This part carries two road wheels inside the track of a panel-washing crawler and lets them tilt together over bumps. Take the pivot's centre as datum. The wheel axles sit 42 mm ahead of and behind it, 33.8 mm below, and screw in with M10 threads against 20 mm washers. The pivot bush is pressed in and measures 25.05 mm outside. A fixed 8 mm pin, 26 mm below the pivot, must limit the tilt to about 5 degrees each way.

The inner face runs 5.25 mm outside the chassis plate, and the wheels' middle lies 78 mm outside that plate. One wheel may briefly take 250 N. The glass is 68 mm below the pivot and clamps stand 8 mm above it; the track begins 38 mm from the plate. We need 400 a year, for wet outdoor use.

The wheels hang far outboard, so the axle threads decide the thickness. With 12 mm of plate, the wheel's middle is 61 mm from the outer face. There 250 N levers on the washer's 10 mm radius and pulls about 1,500 N on the M10 thread, which is tapped through the full 12 mm.

The outline is a low triangle. It leaves 8.5 mm of metal above the bush and 7 mm below each axle thread. Its lower edge is 46 mm under the pivot and sinks about 4 mm more at full tilt, still some 18 mm off the glass.

The tilt stop is just a 12.5 mm hole round the 8 mm pin: 2.25 mm of play at 26 mm gives 5 degrees each way. The blank is laser-cut from 6061 plate. Bore and axle threads are then machined in one set-up, so the wheels stand parallel to the pivot, and the part is black anodised.

The part in CadQuery (millimetres):

```python
"""Rocker, drawn in side view: x forward, y up, z through the plate. Origin on the pivot, at one face."""

import math
import cadquery as cq

LEAD = 0.5
PITCH = 14
PITCH_LINE = 1.4
END_TEETH = 20
ROAD_TEETH = 12
END_R, ROAD_R = (teeth * PITCH / math.tau - PITCH_LINE for teeth in (END_TEETH, ROAD_TEETH))
AXLE_Z = 52
BOGIE_X, BOGIE_Z, BOGIE_SWING, BOGIE_STOP = 28, 68, 5, 26
ROAD_X, ROAD_Z = (BOGIE_X - 3 * PITCH, BOGIE_X + 3 * PITCH), AXLE_Z - END_R + ROAD_R
STOP_PIN = (8, 9)
BOGIE_BUSH = 25
LINK_T = 12


def seat(d, t):
    """A bore through a plate that lies on z = 0, with a lead-in at each end."""
    r = d / 2
    return (
        cq.Workplane("XZ")
        .polyline([(0, 0), (r + LEAD, 0), (r, LEAD), (r, t - LEAD), (r + LEAD, t), (0, t)])
        .close()
        .revolve(360, (0, 0), (0, 1))
    )


STOP_HOLE = round(STOP_PIN[0] + 2 * BOGIE_STOP * math.radians(BOGIE_SWING), 1)
ROAD_THREAD = (10, 14)

axles = [(x - BOGIE_X, ROAD_Z - BOGIE_Z) for x in ROAD_X]
x, z = axles[1][0] + 13, axles[1][1]

rocker = (
    cq.Workplane("XY")
    .polyline([(-x, z - 12), (x, z - 12), (x, z + 7), (12, 21), (-12, 21), (-x, z + 7)])
    .close()
    .extrude(LINK_T)
    .edges("|Z").edges("not >Y").fillet(11)
    .edges("|Z").edges(">Y").fillet(18)
    .cut(seat(BOGIE_BUSH, LINK_T))
    .faces(">Z").workplane(origin=(0, 0, 0))
    .pushPoints([(0, -BOGIE_STOP)]).hole(STOP_HOLE)
    .faces(">Z").workplane(origin=(0, 0, 0))
    .pushPoints(axles).hole(ROAD_THREAD[0])
)

result = rocker
```
